- What it is: chest armour for a small toy robot. It should look like layered metal.
- Datum: the axis of its fixing screw, on the centre line, and the plate's seat, which is the floor of the cup in the torso.
- The torso's front is a shallow V. Its ridge stands 3.6 mm ahead of the seat near the screw and 3.0 mm ahead at 18 mm above it; at 15.6 mm to either side it lies 2.4 mm behind the seat, at that upper level.
- The torso has a round cup Ø4.8 at the screw and a Ø2.5 hole 12 mm above it. A 2.3 × 6 tapping screw comes from behind through 1.4 mm of wall.
- When the toy folds into a car the plate faces the floor, which then lies 15 mm ahead of the seat at the screw and 11.9 mm ahead at 16.6 mm above it.
- Load: a 10 N knock.
- Needed: 200,000 a year.

Layered metal can be faked in one moulding: I overlap several flat plates, each swept back in a V with a 0.6 mm bevel round its edge, and spray the piece silver. ABS takes the paint and moulds crisp edges. The back is cut to the torso's own surface, so the plate lies on it without gaps.

A single screw from behind stays out of sight but lets the plate turn. A 2.4 mm peg in the upper hole stops that, with 12 mm between the two. The screw's boss is 4.5 mm across and sits in the cup. Its pilot is 5.4 mm deep, which leaves about 1.8 mm of plastic in front.

The crest reaches 7.8 mm ahead of the seat, so the plate clears the floor by about 4 mm when folded. It is up to 4.6 mm thick at the crest, and I will watch the first mouldings there for sink marks.

CAD program (CadQuery, mm):

```python
"""Breastplate, drawn where it sits on the standing robot: it faces -y and z is up.

The brief's datum, the screw's axis at the floor of the torso's cup, lies at x = 0, y = -79.6, z = 108."""

import math
import cadquery as cq

DRAFT = 1
PILOT = 1.8
PILOT_MOUTH = 2.8
SHORT_PILOT = 5.4
BOSS = 4.6
PEG = 2.4
LEAD_IN = 0.4
TORSO = [(0, -82.6, 126), (15.6, -77.2, 126), (18.8, -73, 117.5), (0, -83.2, 104), (12, -79.6, 104), (19.4, -71, 103), (10, -78, 93), (18, -71, 93)]
FLANK = [(15.6, -77.4, 114), (19.2, -73, 118), (20, -71.5, 110), (13, -80, 106), (17, -77, 102), (20.2, -70.5, 102)]
MASS_BACK = -45
SWEEP = 0.42
BEVEL = 0.6
BREAST_BACK = -75
BREAST = [(-86, [(0, 110.6), (7, 114.4), (12, 124.2), (0, 125.2)]), (-86.8, [(0, 101.8), (4.4, 102.8), (7.8, 113.4), (0, 111.4)]), (-85.6, [(0, 98.4), (6.3, 100.4), (9, 109), (0, 109)]),
          (-85, [(0, 109.6), (12.6, 110.8), (15.8, 117), (15.4, 124), (0, 124.6)])]
BREAST_SIDE = [(-86.7, [(4, 109.6), (14.2, 110.6), (17.2, 116), (6, 114)]), (-85.5, [(5, 107.8), (12.8, 108.6), (15.2, 112), (5, 112)])]
BREAST_CREST = [(0, -87.2, 124.6), (0, -87.4, 119), (0, -86.2, 111.4), (2.6, -84.4, 125.5), (2.4, -84.6, 117.6), (0, -85.6, 125.7)]
BREAST_WING = [[(6.4, -84.4, 114.6), (7.6, -84.8, 113), (9.6, -82.8, 112.2), (11.6, -81.6, 123.6), (18, -78.4, 125.2), (24, -75.8, 122.1), (21.2, -78.6, 122.8), (16.8, -78.8, 116.4)],
               [(3.4, -84.6, 124.2), (4.6, -85, 118.8), (3, -84.4, 118), (6.2, -83, 118.4)]]
BREAST_PEG, BREAST_SCREW, BREAST_SEAT = (0, 120), (0, 108), -79.6


def whole(half):
    """An outline or a set of corners with its mirror image in x."""
    return [*half, *((-p[0], *p[1:]) for p in reversed(half) if p[0])]


def pair(*solids):
    return [*solids, *(solid.mirror("YZ") for solid in solids)]


def grown(outline, by):
    """The outline moved outward."""
    points = [complex(*p) for p in outline]
    hand = math.copysign(1, sum((a.conjugate() * b).imag for a, b in zip(points, points[1:] + points[:1])))
    out = []
    for k, here in enumerate(points):
        come, go = here - points[k - 1], points[(k + 1) % len(points)] - here
        along = come / abs(come) + go / abs(go)
        here += -1j * hand * along * 2 * by / abs(along) ** 2
        out.append((here.real, here.imag))
    return out


def post(at, d, start, end, draft=0):
    """A round post or hole of diameter d at start, which narrows by its draft toward end."""
    origin, way, long = cq.Vector(at[0], start, at[1]), cq.Vector(0, end - start, 0), abs(end - start)
    if draft:
        return cq.Solid.makeCone(d / 2, d / 2 - long * math.tan(math.radians(draft)), long, origin, way)
    return cq.Solid.makeCylinder(d / 2, long, origin, way)


def pilot(at, start, deep):
    """A tapping screw's hole, straight at the mouth and drafted further in; deep is signed."""
    mouth = start + math.copysign(PILOT_MOUTH, deep)
    return post(at, PILOT, start, mouth).fuse(post(at, PILOT, mouth, start + deep, DRAFT))


def peg(at, d, start, end):
    """A peg that sets a piece in its place, with a lead-in at its end."""
    shoulder = end - math.copysign(LEAD_IN, end - start)
    return post(at, d, start, shoulder).fuse(post(at, d, shoulder, end, 25))


def rim(points, normal):
    """The corners, in order, of the convex outline round points that lie in one plane."""
    middle = sum(points, cq.Vector()) * (1 / len(points))
    start = max(points, key=lambda p: (p - middle).Length)
    loop = [start]
    while len(loop) == 1 or loop[-1] is not start:
        here, ahead = loop[-1], None
        for p in points:
            if p is here:
                continue
            if ahead is None:
                ahead = p
                continue
            side = (ahead - here).cross(p - here).dot(normal)
            if side < -1e-7 or (side < 1e-7 and (p - here).Length > (ahead - here).Length):
                ahead = p
        loop.append(ahead)
    return loop[:-1]


def facets(points):
    """The faceted body that the corners span."""
    points = [cq.Vector(p) for p in points]
    sides = {}
    for i, a in enumerate(points):
        for j, b in enumerate(points[:i]):
            for c in points[:j]:
                normal = (b - a).cross(c - a)
                if normal.Length < 1e-6:
                    continue
                normal = normal.normalized()
                level = normal.dot(a)
                heights = [normal.dot(p) - level for p in points]
                # a side of the body has all the corners on one hand
                if min(heights) > -1e-6 or max(heights) < 1e-6:
                    sides[frozenset(n for n, h in enumerate(heights) if abs(h) < 1e-6)] = normal
    faces = [cq.Face.makeFromWires(cq.Wire.makePolygon(rim([points[n] for n in sorted(side)], normal), close=True)) for side, normal in sides.items()]
    return cq.Solid.makeSolid(cq.Shell.makeShell(faces))


def relief(points, base):
    """A faceted boss with these corners, whose flanks run down to the base with draft."""
    flat = [(x, z) for x, _, z in points]
    mx, mz = (sum(values) / len(flat) for values in zip(*flat))
    turns = [math.radians(a) for a in range(0, 360, 5)]
    reach = min(max((x - mx) * math.cos(a) - (z - mz) * math.sin(a) for x, z in flat) for a in turns)
    height = reach / math.tan(math.radians(DRAFT * 0.8)) + max(abs(p[1] - base) for p in points)
    apex = cq.Vector(mx, base - height, mz)
    return facets([*points, *(apex + (cq.Vector(p) - apex) * ((base - apex.y) / (p[1] - apex.y)) for p in points)])


def joined(solids):
    return solids[0].fuse(*solids[1:]).clean()


def figure_skin():
    """The torso with its flanks."""
    return joined([relief(whole(TORSO), MASS_BACK), *pair(relief(FLANK, -60))])


def plate(nose, outline, back):
    """An armour plate, bevelled all round."""
    return relief([(x, nose + SWEEP * abs(x) + sunk, z) for sunk, edge in ((BEVEL, outline), (0, grown(outline, -BEVEL))) for x, z in edge], back)


def breast_form():
    return joined([*(plate(nose, whole(half), BREAST_BACK) for nose, half in BREAST), relief(whole(BREAST_CREST), BREAST_BACK),
                   *pair(*(plate(*side, BREAST_BACK) for side in BREAST_SIDE), *(relief(wing, BREAST_BACK) for wing in BREAST_WING))])


breastplate = (
    cq.Workplane(obj=breast_form())
    .cut(figure_skin())
    .union(peg(BREAST_PEG, PEG, -83.1, BREAST_SEAT))
    .union(post(BREAST_SCREW, BOSS - 0.1, -83.6, BREAST_SEAT, DRAFT))
    .cut(pilot(BREAST_SCREW, BREAST_SEAT, -SHORT_PILOT))
)

result = breastplate
```
